Your part holds a 3.2 mm plastic tube in a port and seals it, by finger force, about 90 N mm. Depths run down from the port's mouth.

The port is cut in PTFE: 1/4-28 UNF to 8.5 mm, a 5.5 mm hole to 10 mm, then a 60° cone narrowing to a 3.3 mm pocket with its floor at 13.5. The tube must pass right through your part and reach that floor. Suction is half a bar, and the joint must be tight both to the tube and to the port.

An air valve stands 16.3 mm away, centre to centre. It is 8.2 mm thick low down and widens to 21 mm from 20 mm above the port.

Water, ethanol, methanol and acetonitrile touch the part; it must be V-0 and take steam at 121 °C. Some customers will want 1.6 or 2.3 mm tube, so keep that cheap to offer. 15,000 a year.

One piece does the work of nut and ferrule. PFA stands the solvents and, unlike PTFE, can be injection moulded, which suits 15,000 a year.

The nose is a 40° cone, more pointed than its 60° seat, so its 3.9 mm rim lands first. The last 0.18 mm of travel, about 70° of turn, wedges it roughly 0.2 mm smaller onto the tube and seals both ways. Inside the nose a 1 mm long lip of 3.1 mm already grips the tube. Above it the bore is 3.3 mm, widening upward for draft, with a 4.4 mm funnel to find the tube.

Seven millimetres of thread engage, over seven turns. The hexagon, 6.4 mm across flats, stays 1.2 mm above the port, so the nose takes the load and not the head. Four flats have shallow flutes for the fingers, open upward to leave the mould. Another core pin makes the smaller tube sizes.

CAD program (OpenSCAD, mm):

```openscad
// Fitting.

$fn = 96;

eps = 0.01;

DRAFT = 0.6;
SLOPE = tan(DRAFT);
UNF_D = 6.35;
TAP_DRILL = 5.5;
PORT_DEPTH = 10;
SEAT_ANGLE = 30;
HEX_AF = 6.4;
HEX_D = 7.2;
HEX_H = 6;
NECK_D = 5.8;
NECK_H = 1.2;
THREAD_PROUD = 0.4;
// spare fittings for 1.6 and 2.3 tube differ only in the mould's core pin
TUBE_D = 3.2;
FUNNEL_D = 4.4;
FUNNEL_H = 1;
// a lip in the nose is tight on the tube
TUBE_PLAY = 0.1;
TUBE_GRIP = 0.1;
GRIP_L = 1;
THREAD_L = 7;
THREAD_LEAD = 0.6;
PILOT_D = 5.2;
TIP_D = 3.9;
NOSE_ANGLE = 20;
NOSE_BITE = 0.18;

// How far below a port's mouth its cone seat is d across.
function seat_depth(d) = PORT_DEPTH + (TAP_DRILL - d) / 2 / tan(SEAT_ANGLE);

NOSE_DEPTH = seat_depth(TIP_D) + NOSE_BITE;

// A one-piece fitting: hexagon head, 1/4-28 thread and sealing nose.
module hollow_screw(flats, corners, height, tube) {
    top = NECK_H + height;
    pilot = PILOT_D / 2 - 0.05;
    lip = (tube - TUBE_GRIP) / 2;
    bore = (tube + TUBE_PLAY) / 2;

    difference() {
        union() {
            // hexagon head, its corners turned down
            intersection() {
                translate([0, 0, NECK_H])
                    linear_extrude(height = height, scale = 1 - SLOPE * height / (flats / 2))
                        circle(r = flats / 2 / cos(30), $fn = 6);
                rotate_extrude()
                    polygon([
                        [0, NECK_H],
                        [corners / 2, NECK_H],
                        [corners / 2 - SLOPE * height, top - 0.5],
                        [corners / 2 - 0.7, top],
                        [0, top]
                    ]);
            }
            // neck, thread and nose
            rotate_extrude()
                polygon([
                    [0, NECK_H + eps],
                    [NECK_D / 2, NECK_H + eps],
                    [NECK_D / 2, THREAD_PROUD + 0.15],
                    [UNF_D / 2, THREAD_PROUD],
                    [UNF_D / 2, THREAD_LEAD - THREAD_L],
                    [PILOT_D / 2, -THREAD_L],
                    [pilot, (pilot - TIP_D / 2) / tan(NOSE_ANGLE) - NOSE_DEPTH],
                    [TIP_D / 2, -NOSE_DEPTH],
                    [0, -NOSE_DEPTH]
                ]);
        }
        // funnel, tube bore and lip
        rotate_extrude()
            polygon([
                [0, top + eps],
                [FUNNEL_D / 2, top + eps],
                [FUNNEL_D / 2, top],
                [bore + SLOPE * (top + THREAD_L), top - FUNNEL_H],
                [bore, 1.5 * GRIP_L - NOSE_DEPTH],
                [lip, GRIP_L - NOSE_DEPTH],
                [lip, -NOSE_DEPTH - eps],
                [0, -NOSE_DEPTH - eps]
            ]);
    }
}

difference() {
    hollow_screw(HEX_AF, HEX_D, HEX_H, TUBE_D);
    for (a = [30, 150, 210, 330])
        rotate([0, 0, a])
            translate([HEX_AF / 2 + 1.1, 0, NECK_H + 0.8])
                cylinder(h = HEX_H, r1 = 1.3, r2 = 1.7);
}
```
